A small roller on top of a crawler's side beam holds up the returning track. One of these parts stands at each end of the roller's fixed shaft.

Measured from the beam's top face and its middle line:
- Shaft axis 35 mm up, across the beam.
- The shaft ends in a 70 mm collar whose flat back, chamfered 4 x 4 round its edge, lies 73 mm from the middle. An M14 bolt from outside, with a 30.7 mm washer, pulls it tight.
- The beam's top is flat to 74 mm from the middle, then bends down with an outside radius of 26.
- Track shoes pass 130 mm above the beam.
- Load: 3 kN on the roller, shared by two ends, when the track is at its tightest.
- The roller must come out for service.
- Outdoors, muddy; 400 a year.

An upright plate does the job: the collar's back clamps against its inner face, and the bolt goes straight through. I use 15 mm S355, laser-cut and welded to the beam.

The load is light. The foot bears only on the last 1 mm of the beam's flat, under its inner edge, and 1.5 kN on 76 x 1 is 20 MPa, so the 76 mm length is there for the weld and for a broad face behind the collar. The hole is 15.5, the normal clearance for M14, and its centre is 35 up. The plate ends at 60, well under the passing shoes, with its top corners cut 18 x 18.

The collar fixes the inner face at 73 mm, so most of the foot stands over the beam's bend. At the outer face the gap is about 4 mm, and the weld there has to fill it. The collar's rim comes right down to the beam's top, so the inner face gets a bead only at its two ends, each 18 mm long and at most 5 mm high; a 5 mm bead behind the collar would overfill its 4 mm chamfer and hold it off the plate. With the track opened, the roller lifts out once both bolts are removed.

The model, in CadQuery:

```python
"""Carrier bracket, drawn lying flat: x runs along the beam from the shaft's axis, y up from the beam's top face, z through the plate.

CARRIER_Z (the shaft's axis) and BEAM_TOP are heights above the floor.
"""

import cadquery as cq

CARRIER_Z = 420
CLEAR = {6: 6.6, 8: 9, 10: 11, 12: 13.5, 14: 15.5}  # ISO 273 clearance holes
BEAM_TOP = 385
BRACKET_T = 15
BRACKET_W = 76
BRACKET_H = 60
BRACKET_CUT = 18

bracket = (
    cq.Workplane("XY")
    .box(BRACKET_W, BRACKET_H, BRACKET_T, centered=(True, False, False))
    .edges("|Z and >Y")
    .chamfer(BRACKET_CUT)
    .cut(
        cq.Workplane("XY")
        .center(0, CARRIER_Z - BEAM_TOP)
        .circle(CLEAR[14] / 2)
        .extrude(BRACKET_T)
    )
)

result = bracket
```
